- Closes a toy's gear train from above and carries the upper journals; 200,000 a year.
- Datum: stem axis, z = 0 on the partition it stands on.
- Through the top: the stem (2.0 mm) at (0, 0), and crown journals (2.0 mm) at (−7.6, −2.5) and (16.6, 2.5). Crown gears are 11.3 mm across.
- Idler, 1.2 mm journal, at (10.06, 3.35).
- The shoulders of these and the stem's 3.2 mm collar end at z = 4.3. A pull on the knob brings the collar against the lid.
- Fast spindles, 1.2 mm journals with shoulders at z = 3.7: (15.57, −4.02), (10.91, −5.18), (7.02, −3.61).
- Four tray pins, 1.46 mm and 2.0 mm high: (−3.6, 8.2), (5, 8.2), (2, −8.2), (19.8, −8.2).
- Room: y within ±9.9, z up to 5.4. The body narrows toward both ends, so square corners will not fit everywhere.
- Journal loads are about 2 N. Hand assembly, six spindles at once.

The lid is an open box in moulded acetal, so the journals run directly in it with 0.1 mm play. Walls and roof are 0.9 mm. The roof's underside lies at z = 4.4, which leaves 0.1 mm of end play above the slow gears and the stem's collar.

The three fast spindles end lower, at 3.7. Short bosses, 2.6 mm across, come down from the roof to meet them, which also makes their bearings longer.

All spindles must find their holes together, so each hole has a countersunk mouth.

In length the box runs from x = −14.5 to 23.5, just past the crown gears. Three corners are rounded to 6.6 mm, following the gears inside and the narrowing body outside. The fourth has only 2.5 mm, because the pin at (19.8, −8.2) needs its boss there.

The pin holes are 1.4 mm, a press fit of 0.06 mm that holds the case shut until it lies in the body.

The part in build123d (millimetres):

```python
"""Motor lid. The top of the partition, z = 0 in the brief, lies at z = 29.3 here."""

import math
from build123d import *

SEAT_DRAFT = 0.6
JOURNAL_PLAY = 0.1  # on a journal's diameter; the motor's pieces are precision mouldings
END_PLAY = 0.1
CRANK_X = (-7.6, 16.6)
STEM_D = 2
DOWEL_D = 1.4
DOWEL_BOSS_D = 3.2
CASE_Y, CASE_WALL = 9.8, 0.9
LID_X = (-14.5, 23.5)
PLATE_Z, PLATE_T = 28.35, 0.95
LID_Z = 34.6
CASE_PINS = ((-3.6, 8.2), (5, 8.2), (2, -8.2), (19.8, -8.2))
CASE_PIN_L = 2.2
MODULE = 0.4
FINE_MODULE = 0.3
MAIN_TEETH, IDLER_TEETH, PINION_TEETH = 30, 23, 10
RIM_TEETH, GOVERNOR_TEETH, LEAF_TEETH = 36, 24, 8
ANCHOR_SPAN = 4.2
JOURNAL_D = 1.2
CROWN_JOURNAL_D = 2
THRUST_D = 2.6
GOVERNOR_Z = (31.7, 33)  # the fast spindles end lower, in bosses of the lid


def polar(radius, angle, about=(0, 0)):
    return about[0] + radius * math.cos(math.radians(angle)), about[1] + radius * math.sin(math.radians(angle))


def bearing(a, b):
    return math.degrees(math.atan2(b[1] - a[1], b[0] - a[0]))


def apart(teeth, mate, module=MODULE):
    return module * (teeth + mate) / 2


CROWN_Y = math.sqrt(apart(MAIN_TEETH, PINION_TEETH) ** 2 - CRANK_X[0] ** 2)
CROWNS = ((CRANK_X[0], -CROWN_Y), (CRANK_X[1], CROWN_Y))
TO_IDLER, FROM_IDLER, TO_REAR = apart(MAIN_TEETH, IDLER_TEETH), apart(IDLER_TEETH, PINION_TEETH), math.hypot(*CROWNS[1])
IDLER = polar(TO_IDLER, bearing((0, 0), CROWNS[1]) + math.degrees(math.acos((TO_IDLER**2 + TO_REAR**2 - FROM_IDLER**2) / (2 * TO_IDLER * TO_REAR))))
GOVERNOR = polar(apart(RIM_TEETH, LEAF_TEETH, FINE_MODULE), 261, CROWNS[1])
ESCAPE = polar(apart(GOVERNOR_TEETH, LEAF_TEETH, FINE_MODULE), 194, GOVERNOR)
ANCHOR = polar(ANCHOR_SPAN, 158, ESCAPE)


def upright(at, zs, d):
    return Solid.make_cylinder(d / 2, zs[1] - zs[0], Plane((*at, zs[0]), x_dir=(0, 1, 0)))


def case_outline(xs, corners, inset=0):
    """Plan of a case part; corners: radii front left, front right, rear right, rear left."""
    with BuildSketch() as plan:
        with Locations((sum(xs) / 2, 0)):
            Rectangle(xs[1] - xs[0] - 2 * inset, 2 * (CASE_Y - inset))
        for (x, y), r in zip(((xs[0], -CASE_Y), (xs[0], CASE_Y), (xs[1], CASE_Y), (xs[1], -CASE_Y)), corners):
            fillet(plan.vertices().sort_by_distance((x, y, 0))[0], r - inset)
    return plan.sketch


LID_CORNERS = (6.6, 6.6, 6.6, 2.5)


def case_shell(xs, corners, rim, depth):
    """An open box with a boss for each case pin; a negative depth hangs below the rim."""
    inside = depth - math.copysign(CASE_WALL, depth)
    with BuildPart() as room:
        extrude(case_outline(xs, corners, CASE_WALL).moved(Pos(0, 0, rim)), inside, taper=SEAT_DRAFT)
        with BuildSketch(Plane.XY.offset(rim)):
            with Locations(*CASE_PINS):
                Circle(DOWEL_BOSS_D / 2 - 0.05)
        extrude(amount=depth, taper=-SEAT_DRAFT, mode=Mode.SUBTRACT)
    with BuildPart() as shell:
        extrude(case_outline(xs, corners).moved(Pos(0, 0, rim)), depth, taper=SEAT_DRAFT)
        add(room.part, mode=Mode.SUBTRACT)
    return shell.part


rim = PLATE_Z + PLATE_T
with BuildPart() as lid:
    add(case_shell(LID_X, LID_CORNERS, rim, LID_Z - rim))
    add([upright(at, (rim, rim + CASE_PIN_L), DOWEL_D) for at in CASE_PINS], mode=Mode.SUBTRACT)
    roof, boss, fast = LID_Z - CASE_WALL, GOVERNOR_Z[1] + END_PLAY, (GOVERNOR, ESCAPE, ANCHOR)
    add([upright(at, (boss, roof), THRUST_D) for at in fast])
    for d, z, places in ((STEM_D, roof, [(0, 0)]), (CROWN_JOURNAL_D, roof, CROWNS), (JOURNAL_D, roof, [IDLER]), (JOURNAL_D, boss, fast)):
        with Locations(*(Pos(x, y, z) * Rot(180, 0, 0) for x, y in places)):
            CounterSinkHole((d + JOURNAL_PLAY) / 2, (d + JOURNAL_PLAY) / 2 + 0.2, 2 * CASE_WALL, 90)

result = lid.part
```
